Round a rotor that throws out water and air, we need a fixed ring that cuts the air into microbubbles and lets 61 m³/h out sideways.

Datum: the underside of the chamber above, measuring down. That chamber is 132 mm across and centres this part with a 93.4 mm pilot, 2 mm long. The suction cover below has its face at 44.5 mm and an 85.9 mm pilot, 5 mm long, pointing up. Four M6 screws on a 118 mm circle clamp the stack. The rotor turns at 3,450 rpm; its disc and the air vanes on top of it are 92 mm across, the vanes from 2.75 and the disc from 6.75 to 10.75 mm, and its water vanes are 78 mm across, down to 38.75 mm.

Fingers must not reach the disc (ISO 13857). A 4 mm screen keeps lumps out, but silt gets through. Anodes nearby can embrittle very hard steel. It mustn't fit upside down; 40 a year.

Silt wears the cutting edges, so the ring is stainless 420, tempered to 32 HRC. That is harder than 304 but still safe beside the anodes. It is turned from hollow bar, slotted while soft, then ground in both bores and on both faces.

The main bore is 93.5 mm. It fits the upper pilot and leaves 0.75 mm round the disc, whose rim passes the slots' edges at 16.6 m/s.

There are 24 slots, 7.9 ± 0.1 mm wide when finished. Up to 8 mm the standard asks for 20 mm to the disc; a slot cut even slightly over 8 mm would need 80 mm. An outside of 132 mm, flush with the chamber, would leave just 20 mm, with no margin, and the pilot's play alone can take 0.05 mm off. So the outside is 133 mm, 0.5 mm proud of the chamber all round. That makes 20.5 mm to the disc. Less the play, and 0.12 mm because a slot's outer edges lie that much further in than the full radius, 20.3 mm are left. At 61 m³/h the water leaves at 2.3 m/s. A cutter enters at their open top, which the chamber closes.

Four places out of 28 stay solid for the screws. At the bottom a 5 mm band with an 86 mm bore takes the suction cover's pilot. It can't pass the 92 mm disc, so the ring goes on one way only.

The model, in CadQuery:

```python
"""Shear ring. Type 420, tempered to 32 HRC.

z = 0 is the underside, on the suction cover, and z points up; the brief's datum is the top face, at z = 44.5.
"""

from math import cos, radians, sin
import cadquery as cq

THREAD = {4: (0.7, 3.3, 4.5), 5: (0.8, 4.2, 5.5), 6: (1, 5, 6.6), 8: (1.25, 6.8, 9), 10: (1.5, 8.5, 11), 12: (1.75, 10.2, 13.5)}
EDGE = 0.5  # broken edge of turned pieces
SHEAR_D = 133  # 0.5 mm proud of the chamber all round, which keeps the slots' mouths over 20 mm from the disc
SCREW_R = 59  # radius of the circle of the four screws
PILOT_L = 2
IMPELLER_D = 92
HUB_L = 36
TIP_GAP = 0.75
FACE_GAP = 0.75  # over and under the vanes; the upper gap is shimmed to 0.6 to 0.7 by feeler gauge with the shaft pushed up, as the suction lifts it
OUTLET_PLACES, OUTLET_W, OUTLET_CORNER = 28, 7.9, 1  # slots 7.9 +-0.1 when finished; ISO 13857: up to 8 mm wide, at least 20 mm from the disc
SHEAR_BAND, BAND_BORE, BAND_FILLET = 5, 86, 1  # the band doesn't pass the disc, so the ring goes on one way only
HEAD_M = 6
CHAMBER_SCREWS = (45, 135, 225, 315)
SHEAR_BORE = IMPELLER_D + 2 * TIP_GAP
SHEAR_H = SHEAR_BAND + HUB_L + 2 * FACE_GAP + PILOT_L
PIPE_ANGLE = 285
HEAD_ANGLES = [(PIPE_ANGLE + angle) % 360 for angle in CHAMBER_SCREWS]
OUTLET_ANGLES = [(HEAD_ANGLES[0] + 360 * k / OUTLET_PLACES) % 360 for k in range(OUTLET_PLACES) if k % (OUTLET_PLACES // len(HEAD_ANGLES))]


def polar(r, angle):
    return r * cos(radians(angle)), r * sin(radians(angle))


r = SHEAR_D / 2
ring = (
    cq.Workplane("XZ")
    .moveTo(r - EDGE, 0)
    .lineTo(r, EDGE)
    .lineTo(r, SHEAR_H - EDGE)
    .lineTo(r - EDGE, SHEAR_H)
    .lineTo(SHEAR_BORE / 2 + EDGE, SHEAR_H)
    .lineTo(SHEAR_BORE / 2, SHEAR_H - EDGE)
    .lineTo(SHEAR_BORE / 2, SHEAR_BAND + BAND_FILLET)
    .tangentArcPoint((-BAND_FILLET, -BAND_FILLET))
    .lineTo(BAND_BORE / 2, SHEAR_BAND)
    .lineTo(BAND_BORE / 2, EDGE)
    .lineTo(BAND_BORE / 2 + EDGE, 0)
    .close()
    .revolve(360, (0, 0, 0), (0, 1, 0))
)

# outlet slots, open at the top
outlet = (
    cq.Workplane("XY")
    .box(SHEAR_D - IMPELLER_D, OUTLET_W, SHEAR_H, centered=(False, True, False))
    .edges("|X")
    .fillet(OUTLET_CORNER)
    .translate((IMPELLER_D / 2 - OUTLET_W / 2, 0, SHEAR_BAND))
)
outlets = cq.Workplane("XY").newObject([outlet.val().rotate((0, 0, 0), (0, 0, 1), angle) for angle in OUTLET_ANGLES])
ring = ring.cut(outlets)

# screw holes
screws = (
    cq.Workplane("XY")
    .pushPoints([polar(SCREW_R, angle) for angle in HEAD_ANGLES])
    .circle(THREAD[HEAD_M][2] / 2)
    .extrude(SHEAR_H)
)
result = ring.cut(screws)
```
